- Inner end of a hollow brush roller in a pool robot; it carries the roller on its axle.
- Core: PP tube, 51.8 mm outside and 48.4 mm inside at this end. Its end face is the datum.
- Axle: fixed stainless bar, 7.94 mm, through the middle.
- A soft sleeve on the core has a bore of about 51.8 mm at this end and must not creep off.
- A fixed support holds the axle; its face is 3.5 mm beyond the datum.
- The sleeve's lip, 55 mm inside, surrounds the first 2 mm beyond the datum.
- 51 rpm, flooded with sandy water, no grease.
- A stone jammed at the fins' tips near this end puts about 80 N on it.
- Never taken apart again.
- Needed: two per robot, 60,000 a year.

Polypropylene is the choice because the core is polypropylene too, so the two can be welded ultrasonically. That joint needs no screws in sandy water. Flat on flat, flange and core would weld poorly, so the flange has an energy director on the side toward the core: a pointed ridge, 0.6 mm high and 0.7 mm wide at its foot, on a circle of 50 mm, the middle of the core's rim. In the weld it melts and spreads over the rim, which is 1.7 mm wide, as a film of at most 0.6 x 0.7 / 2 / 1.7 = 0.12 mm. The piece is injection moulded, parted at its flange.

The flange is 54 mm across and 2.5 mm thick. It overlaps the sleeve's bore by about 1 mm all round and so keeps the sleeve on, yet stays inside its lip and, with the weld's film under it, 0.9 mm off the support. A thin ring behind it, 5.5 mm long, enters the core with 0.05 mm to spare and centres the end before welding.

The hub is its own bearing: 12 mm long, with a bore from 8.4 mm down to 8.1 mm because of the draft. The bar is straight, so a new hub bears only near its narrow end. If that is a third of its length, the pressure at 80 N is about 80 / (8 x 4) = 2.5 MPa, and it falls toward 80 / (8 x 11.5) = 0.9 MPa as the bore wears in. Polypropylene yields at about 30 MPa, and the brush is slow and wet, so it needs no separate bush.

CAD program (CadQuery, mm):

```python
"""Brush end. Closes the core's inner end.

The flange's outer face lies on z = 0, and z points into the core, whose end face (the datum) is at z = 2.5.
"""

import math
import cadquery as cq


def tan(degrees):
    return math.tan(math.radians(degrees))


WALL = 2.5
BRUSH_X = (2.5, 131.5)
CORE_D = 54
ROD_D = 7.94
RIDGE_D, RIDGE_W, RIDGE_H = 50, 0.7, 0.6  # the weld's energy director, on the middle of the core's rim: circle, foot, height

bore = CORE_D - 7.8 + 2 * (BRUSH_X[1] - BRUSH_X[0] - 2 * WALL) * tan(0.5)
ridge = [(RIDGE_D / 2 + RIDGE_W / 2, WALL), (RIDGE_D / 2, WALL + RIDGE_H), (RIDGE_D / 2 - RIDGE_W / 2, WALL)]  # as moulded; it melts in the weld

# Half a section (radius, height), to revolve about z.
section = [
    (ROD_D / 2 + 0.6, 0), (CORE_D / 2, 0), (CORE_D / 2, WALL),
    *ridge,
    (bore / 2 - 0.05, WALL), (bore / 2 - 0.12, 7.4), (bore / 2 - 0.7, 8), (bore / 2 - 1.9, 8), (bore / 2 - 2, WALL),
    (ROD_D / 2 + 2.7, WALL), (ROD_D / 2 + 2.5, 12), (ROD_D / 2 + 0.1, 12), (ROD_D / 2 + 0.22, 0.5),
]
end = cq.Workplane("XZ").polyline(section).close().revolve(360, (0, 0, 0), (0, 1, 0))

result = end
```
